The spring housing of a robot swings on two short journals. A screw through each journal holds it to the housing, and something under the screw's head must also keep the bearing from sliding off.

- Journal: 40 mm, with a hole for an M16 screw, its end flush with the bearing's inner ring.
- Screw: class 12.9, head 24 mm across and 16 mm high, tightened to about 130 kN.
- A fixed retaining ring, 71 mm inside, lies round the same place; the screw and all it clamps swing against it.
- A sealing cap begins 21 mm beyond the journal's end.
- Greased and closed off, but damp when open for service.
- Two per robot, 1,600 a year.

A plain washer does both jobs if it is wide and hard enough. At 52 mm it overlaps the bearing's ring by 6 mm all round and stays 9.5 mm clear of the retaining ring.

Its thickness is limited by the cap: 21 mm less the 16 mm head leaves 5 mm. So it is 4 mm thick, with 1 mm to spare.

The hole is 17 mm, close to the screw, to keep as much metal as possible under the head. There, 130 kN on 225 mm² is about 580 MPa. Mild steel would yield and the screw would lose its tension. The washer is therefore C45, laser cut, then hardened to 42 HRC. It is tumbled to take off the burr, and coated with zinc flake, which protects it without the hydrogen that plating would bring into hard steel.

CAD program (build123d, mm):

```python
"""Trunnion washer."""

import math
from collections import namedtuple
from build123d import *

LEAD_IN = 1
RIM = 22  # width of a cover's sealing face
PITCH = {4: 0.7, 5: 0.8, 6: 1, 8: 1.25, 10: 1.5, 12: 1.75, 16: 2, 24: 3, 30: 2, 13.16: 1.337, 20.96: 1.814}
TAP_DRILL = {4: 3.3, 5: 4.2, 6: 5, 8: 6.8, 10: 8.5, 12: 10.2, 16: 14, 24: 21, 30: 28, 13.16: 11.8, 20.96: 19}
WAYS = {"+x": (1, 0, 0), "-x": (-1, 0, 0), "+y": (0, 1, 0), "-y": (0, -1, 0), "+z": (0, 0, 1), "-z": (0, 0, -1)}
CENTRE = [(0, 0)]


def corners(w, h, centre=(0, 0)):
    return [(centre[0] + i * w / 2, centre[1] + j * h / 2) for i, j in ((1, 1), (-1, 1), (-1, -1), (1, -1))]


def seat(way, level, at=(0, 0)):
    """A place whose z looks along way, at that level of the axis; at gives the other two coordinates."""
    origin = list(at)
    origin.insert("xyz".index(way[1]), level)
    return Plane(origin, x_dir=(0, 1, 0) if way[1] == "x" else (1, 0, 0), z_dir=WAYS[way]).location


def outline(discs, grow=0):
    """The face inside a belt that runs anticlockwise round discs (u, v, radius)."""
    discs = [(Vector(u, v), r + grow) for u, v, r in discs]
    normals = []
    for (a, ra), (b, rb) in zip(discs, discs[1:] + discs[:1]):
        normals.append(math.atan2((b - a).Y, (b - a).X) - math.acos((ra - rb) / (b - a).length))
    point = lambda k, t: discs[k][0] + Vector(math.cos(t), math.sin(t)) * discs[k][1]
    edges = []
    for k, end in enumerate(normals):
        start = normals[k - 1]
        edges.append(Edge.make_three_point_arc(point(k, start), point(k, start + (end - start) % math.tau / 2), point(k, end)))
        edges.append(Edge.make_line(point(k, end), point((k + 1) % len(discs), end)))
    return Face(Wire(edges))


def oblong(w, h, r, centre=(0, 0)):
    """The discs of a rectangle with round corners."""
    return [(*p, r) for p in corners(w - 2 * r, h - 2 * r, centre)]


def polygon(points):
    """A face through corners (u, v) or (u, v, radius)."""
    ends, edges = [], []
    for before, here, after in zip(points[-1:] + points[:-1], points, points[1:] + points[:1]):
        p = Vector(here[:2])
        if len(here) == 2:
            ends.append((p, None, p))
            continue
        a, b = (Vector(before[:2]) - p).normalized(), (Vector(after[:2]) - p).normalized()
        half = math.acos(a.dot(b)) / 2
        leg = here[2] / math.tan(half)
        ends.append((p + a * leg, p + (a + b).normalized() * here[2] * (1 / math.sin(half) - 1), p + b * leg))
    for (start, middle, end), following in zip(ends, ends[1:] + ends[:1]):
        if middle is not None:
            edges.append(Edge.make_three_point_arc(start, middle, end))
        edges.append(Edge.make_line(end, following[0]))
    return Face(Wire(edges))


def across(axis, level):
    """The sketch plane across an axis, with the other two coordinates in their order."""
    return seat({"x": "+x", "y": "-y", "z": "+z"}[axis], level)


def loops_at(solid, axis, levels):
    k = "xyz".index(axis)
    return [e for e in solid.edges() if any(all(abs(tuple(e @ t)[k] - level) < 1e-4 for t in (0, 0.5, 1)) for level in levels)]


def slab(axis, start, end, face, edge=0):
    """A face extruded along an axis, with an edge radius at its end."""
    solid = Solid.extrude(across(axis, start) * face, Vector(WAYS["+" + axis]) * (end - start))
    return solid.fillet(edge, loops_at(solid, axis, [end])) if edge else solid


def turned(profile, axis="z", at=(0, 0)):
    """A profile of (radius, level) or (radius, level, blend) revolved about an axis."""
    return seat("+" + axis, 0, at) * Solid.revolve(Plane.XZ * polygon(profile), 360, Axis.Z)


def drill_depth(cut):
    return cut.depth + {"tap": 2 * PITCH.get(cut.size, 0), "ream": 0.5}.get(cut.kind, 0)


def removed(cut):
    """The metal that one feature takes away."""
    if cut.kind == "flat":
        return slab("z", -cut.depth, 0, outline(oblong(*cut.size, 10)))
    if cut.kind == "rim":
        return slab("z", -cut.depth, 0, outline(cut.size, 4) - outline(cut.size, -min(RIM + 4, min(r for *_, r in cut.size) - 1)))
    r, deep = cut.size / 2, -cut.depth
    wall = [(r, 0), (r, deep)]
    if cut.kind == "bore":
        wall = [(r + LEAD_IN, 0), (r, -LEAD_IN), (r, deep)]
    if cut.kind == "tap":
        wall += [(TAP_DRILL[cut.size] / 2, deep), (TAP_DRILL[cut.size] / 2, -drill_depth(cut))]
    if cut.kind == "ream":
        wall += [(r - 0.1, deep), (r - 0.1, -drill_depth(cut))]
    point = wall[-1][0] / math.tan(math.radians(59)) if cut.kind in ("drill", "tap", "ream") else 0
    return turned([(0, 0), *wall, (0, wall[-1][1] - point)])


def machine(cuts):
    """Takes the features from the part that is being built: faces and seats first, then the holes."""
    for kinds in (("face", "flat", "rim"), ("bore", "sink"), ("drill", "tap", "ream", "groove")):
        tools = [place * solid for cut in cuts if cut.kind in kinds for solid in [removed(cut)] for place in cut.places]
        if tools:
            add(tools, mode=Mode.SUBTRACT)


Flat = namedtuple("Flat", "face thickness cuts", defaults=[()])


def pierced(face, *holes):
    """A face less round holes (diameter, points) and other faces."""
    wires = [w for hole in holes for w in ([Pos(*p) * Wire.make_circle(hole[0] / 2) for p in hole[1]] if isinstance(hole, tuple) else [hole.outer_wire()])]
    return Face(face.outer_wire(), wires)


TRUNNION_WASHER = Flat(pierced(Face(Wire.make_circle(26)), (17, CENTRE)), 4)
piece = TRUNNION_WASHER
edge_break = 0

with BuildPart() as part:
    extrude(piece.face, piece.thickness, dir=(0, 0, 1))
    if edge_break:
        chamfer(part.faces().filter_by(Axis.Z).edges(), edge_break)
    machine(piece.cuts)

result = part.part
```
